The steel filler neck on a sealed transformer's cover, 60 mm outside and 52 mm inside, needs a seat at its top for a relief valve that comes off when the tank is filled. About the neck's axis, the valve has four 9 mm holes on an 88 mm circle, in line with the cover's length and width so that its outlet faces the back, a centring skirt 107 mm inside and 5 mm deep, and a recess 69 mm across and 2.5 mm deep for a rubber ring of 68 × 56 × 3 mm, outside which it bears metal on metal. M8 nuts, 15 mm across corners, are held below beside the neck; the joint sees up to 27 kPa of gas outdoors, and 1,500 are made a year.

The neck is steel tube and this seat is welded to its top, so it is a ring of the same S235, cut by laser, deburred and coated together with the cover.

Its outside of 106 mm leaves 0.5 mm all round in the valve's skirt, enough to centre the valve on the coated edge. At 5 mm thick it fills the skirt's depth. Strength does not decide that: the gas lifts the valve with only 0.027 × π/4 × 68² = 98 N, about 25 N for each bolt.

The 52 mm hole continues the neck's bore without a step and still leaves the rubber ring, 56 mm inside, fully on the flat. On the 88 mm circle the nuts' corners stay 6.5 mm clear of the neck, which leaves room for the weld. Outside each 9 mm hole 4.5 mm of steel remains.

The model, in build123d:

```python
"""Filler flange."""

from build123d import *

NECK_D = 60
NECK_WALL = 4
FILLER_FLANGE_D, FILLER_FLANGE_T, VALVE_CIRCLE = 106, 5, 88
CLEAR = {4: 4.5, 5: 5.5, 6: 6.6, 8: 9, 10: 11, 12: 13}


def ring(outer_d, inner_d, height):
    with BuildPart() as part:
        with BuildSketch():
            Circle(outer_d / 2)
            Circle(inner_d / 2, mode=Mode.SUBTRACT)
        extrude(amount=height)
    return part.part


with BuildPart() as part:
    add(ring(FILLER_FLANGE_D, NECK_D - 2 * NECK_WALL, FILLER_FLANGE_T))
    with PolarLocations(VALVE_CIRCLE / 2, 4):
        Hole(CLEAR[8] / 2)

result = part.part
```
